We need the front skin of the robot's left forearm, 600 a year. Measure from the middle of the elbow axis, down the straight arm; x is outward, y back, in mm.

The rear half meets it on y = 0, where the arm is 110 wide at 17 down, 112 from 42 to 122, and 106 at 220. A 2.5 mm steel frame inside has its front face at y = -26.5, with 3.2 holes at x = ±32, 72 and 106 down. The rear half's screws come through them.

The elbow folds 95° forward. A fork 36 wide in y stays with the upper arm, its web 31.5 to 34 above the axis, and a servo stands right above it. The upper arm's sleeve hangs round both; at 95° its front hem comes within 3 mm of this skin, 55 down. From 70° on the controller gives the elbow only 1 N m more than its load.

Below, the hand turns 80° each way from palm inward, within a radius of 49. Its thumb stands out of the palm about 203 down, and passes this skin's radius some 40° to the front of straight inward. Visitors will take hold of this arm, though no drive load passes through the skin.

Folded to 95°, the fork's web reaches about 21 mm down the forearm, 30 to 32 mm in front of its axis, just where the skin would be. The upper edge is therefore cut back at the front to some 38 mm below the elbow, and rises to 11 mm above it at the parting. A visitor's finger can still be caught between this skin and the sleeve's hem. At 70° that gap is over 25 mm at the front, wider than a finger; from there on the elbow's 1 N m, about 70 mm from its axis, presses with 14 N. At the flanks, though, the gap is 17 mm on the straight arm and only about 11 mm at 70°. A finger can be caught there earlier, some 30 mm from the axis, where the servo's peak of 6 N m presses with 200 N. The controller must therefore hold the elbow to its load plus 1 N m over the whole fold, which leaves 33 N there.

The lower edge slants too: 154 mm down on the inner side, 215 mm on the outer. The thumb starts some 40° to the front of inward and turns 80° each way, so it gets to about 120°: past the front, but 60° short of the outer flank, which can cover more of the wrist.

The shell is ABS, 2.5 mm thick, moulded and drawn forward. A lower edge parallel to that draw would scuff, so it climbs at 1.1°, some 1.2 mm from the parting to the front. Square to the edge that leaves at least 0.6° of draft, even where it slants most; a climb of 0.6° would leave under 0.4° there. Four bosses stand on the frame, 5.8 mm thick with 2.4 mm pilots for tapping screws, so the frame is clamped between both halves. A rebate along the parting, 2.5 mm deep, takes the other half's tongue and keeps the seam level when someone grips the arm. On the inner flank it ends 148 mm down. The outer flank runs on to 215 mm, and a rebate that ended at 148 mm there too would let the last 67 mm of seam step under a grip round the wrist; on that side it therefore runs on to 209 mm down. The rear half's tongue still ends 148 mm down, and its designer is asked to run it on to 209 mm on the outer flank, less 0.15 mm of play, before the tools are made. Until then the seam can still step there.

The model, in CadQuery:

```python
"""Left forearm front.

The origin is on the shoulder's spread axis, 168 above the elbow axis. z points up the arm, and distances run down it from the origin.
"""

import math
import cadquery as cq

ARM_WALL = 2.5
SEAM = 0.15
LEAST_DRAFT = 0.6
LIP_H, LIP_LAND = 2.5, 0.45  # a tongue on the other half bottoms in a rebate of this one, which starts at this share of the wall
LIPS = {"forearm": (172, 316), "outer forearm": (172, 377)}  # from and to along each skin
FOREARM = [(150, 52, 30, 48, 2.6, 2.4), (185, 55, 33, 54, 2.6, 2.4), (210, 56, 37, 58, 2.6, 2.4), (228, 56, 44, 60, 2.5, 2.4), (255, 56, 56, 62, 2.3, 2.3),
           (290, 56, 61, 62, 2.2, 2.2), (335, 55, 60, 59, 2.1, 2.1), (388, 53, 54, 54, 2, 2)]  # distance, half width, front, rear, n_front, n_rear
ELBOW_EDGE = [(-70, 212), (-28, 204), (-26, 186), (-22, 170), (-14, 160), (0, 157), (20, 160), (70, 166)]
CUFF = [(-62, 322), (-30, 324), (-5, 332), (18, 349), (38, 374), (48, 382), (62, 383)]  # front view: outward, distance
CUFF_DRAFT = 1.1  # straight up the arm; square to the edge it leaves LEAST_DRAFT where the cuff slants most
SPINE_Y, SPINE_STATIONS = -26.5, [(way * 32, s) for way in (-1, 1) for s in (240, 274)]  # the forearm's frame
BOSS_D, PILOT_D = 5.8, 2.4  # outside, and the cored hole: a tapping screw's pilot
FAR = 600


def tan(angle):
    return math.tan(math.radians(angle))


def section(distance, half, front, rear, n_front, n_rear, slope, mid, parted):
    """The outline across the arm at a distance. n: 2 an ellipse, 5 nearly square; slope is the draft. A parted one is the front half, closed at mid."""
    def place(across, forward):
        return cq.Vector(across, -forward, -distance)

    edges = []
    for high, power in [(front - mid, n_front), (-rear - mid, n_rear)][:1 if parted else 2]:
        lean = min(slope * abs(high), 0.6 * half)
        fine = []
        for k in range(401):
            t = k * math.pi / 400
            r = abs(math.sin(t)) ** (2 / power) if 0 < k < 400 else 0
            fine.append(((half - lean * r) * math.copysign(abs(math.cos(t)) ** (2 / power), math.cos(t)), mid + high * r))
        run = [0]
        for a, b in zip(fine, fine[1:]):
            run.append(run[-1] + math.dist(a, b))
        points, i = [fine[0]], 0
        for k in range(1, 16):
            s = run[-1] * k / 16
            while run[i + 1] <= s:
                i += 1
            t = (s - run[i]) / (run[i + 1] - run[i])
            points.append(tuple(a + (b - a) * t for a, b in zip(fine[i], fine[i + 1])))
        points.append(fine[-1])
        ways = [cq.Vector(-lean, -way * high, 0).normalized() * (run[-1] / 16) for way in (1, -1)]
        edges.append(cq.Edge.makeSpline([place(*p) for p in points], tangents=ways, parameters=list(range(17)), scale=False))
    if parted:
        edges.append(cq.Edge.makeLine(place(-half, mid), place(half, mid)))
    return cq.Wire.assembleEdges(edges)


def even(rows, count):
    """Rows at even steps, on curves that pass through the given ones and never overshoot them."""
    steps = [math.hypot(b[0] - a[0], max(abs(v - u) for u, v in zip(a[1:4], b[1:4]))) for a, b in zip(rows, rows[1:])]
    rates = [[(v - u) / h for u, v in zip(a, b)] for a, b, h in zip(rows, rows[1:], steps)]
    slopes = [rates[0], *([2 * p * q / (p + q) if p * q > 0 else 0 for p, q in zip(a, b)] for a, b in zip(rates, rates[1:])), rates[-1]]
    out = []
    for i in range(count):
        s, k = i * sum(steps) / (count - 1), 0
        while k < len(steps) - 1 and s > steps[k]:
            s, k = s - steps[k], k + 1
        t, h = s / steps[k], steps[k]
        out.append([(1 + 2 * t) * (1 - t) ** 2 * a + t * (1 - t) ** 2 * h * p + t * t * (3 - 2 * t) * b + t * t * (t - 1) * h * q
                    for a, b, p, q in zip(rows[k], rows[k + 1], slopes[k], slopes[k + 1])])
    return out


def forearm(depth=0, parted=False, count=14, draft=1.5):
    """A smooth solid that lies depth under the skin: the whole forearm, or its front half if parted.
    At the open ends, and at the parting, a room reaches past the skin."""
    def slopes(rows, k):
        a, b = rows[max(k - 1, 0)], rows[min(k + 1, len(rows) - 1)]
        return [math.hypot(1, (v - u) / (b[0] - a[0])) for u, v in zip(a[1:4], b[1:4])]

    rows = [[r[0], *(v - depth * s for v, s in zip(r[1:4], slopes(FOREARM, k))), *r[4:]] for k, r in enumerate(FOREARM)]
    rows[0][0] -= 0.2 * depth
    rows[-1][0] += 0.2 * depth
    rows = even(rows, count)
    mid = SEAM - 0.2 * depth if parted else 0
    return cq.Solid.makeLoft([section(*r, tan(draft) * min(slopes(rows, k)[0], 4), mid, parted) for k, r in enumerate(rows)])


def rod(origin, d, length, taper):
    """A cone that runs forward and opens by taper degrees."""
    return cq.Solid.makeCone(d / 2, d / 2 + length * tan(taper), length, origin, cq.Vector(0, -1, 0))


ARM_SIDE = cq.Plane((0, 0, 0), (0, 1, 0), (-1, 0, 0))  # outlines in (y, distance)
ARM_FRONT = cq.Plane((0, 0, 0), (1, 0, 0), (0, 1, 0))  # outlines in (outward, distance)


def above_elbow():
    return cq.Workplane(ARM_SIDE).workplane(offset=-80).polyline([*ELBOW_EDGE, (70, 100), (-70, 100)]).close().extrude(160)


def below_cuff():
    """The edge climbs toward the front, so that it draws forward."""
    return (
        cq.Workplane(ARM_FRONT)
        .workplane(offset=-90)
        .spline(CUFF)
        .lineTo(CUFF[-1][0], 420)
        .lineTo(CUFF[0][0], 420)
        .close()
        .extrude(180)
        .rotate((0, 0, 0), (1, 0, 0), -CUFF_DRAFT)
    )


def rebates():
    """The rebates along the rim, for the tongues of the rear half."""
    land, room = forearm(LIP_LAND * ARM_WALL, True), forearm(2 * ARM_WALL, True)
    out = []
    for name, flank in (("forearm", -1), ("outer forearm", 1)):  # the cuff reaches further down on the outer one
        top, bottom = LIPS[name]
        corners = [(0, 0, -top), (flank * FAR, 0, -top), (flank * FAR, 0, -bottom), (0, 0, -bottom)]
        sheet = cq.Face.makeFromWires(cq.Wire.makePolygon([cq.Vector(*p) for p in corners], close=True))
        strip = sheet.intersect(land).cut(room).Faces()[0]
        out.append(cq.Solid.extrudeLinear(strip.moved(cq.Location(cq.Vector(0, 0.5, 0))), cq.Vector(0, -LIP_H - 0.5, 0)))
    return out


def make_left_forearm_front():
    shell = cq.Workplane(obj=forearm(0, True)).cut(forearm(ARM_WALL, True))

    # bosses that grow from the wall, each cored down to it
    seats = [cq.Vector(x, SPINE_Y, -s) for x, s in SPINE_STATIONS]
    mid_wall, room = forearm(ARM_WALL / 2), forearm(ARM_WALL)
    for seat in seats:
        shell = shell.union(rod(seat, BOSS_D, 90, LEAST_DRAFT).intersect(mid_wall))
    for seat in seats:
        deep = cq.Edge.makeLine(seat, seat + cq.Vector(0, -FAR, 0)).intersect(room).Edges()[0].Length()
        shell = shell.cut(rod(seat, PILOT_D, min(round(deep) - 1, 9.5 * PILOT_D), -LEAST_DRAFT))

    for rebate in rebates():
        shell = shell.cut(rebate)
    return shell.cut(above_elbow()).cut(below_cuff())


result = make_left_forearm_front()
```
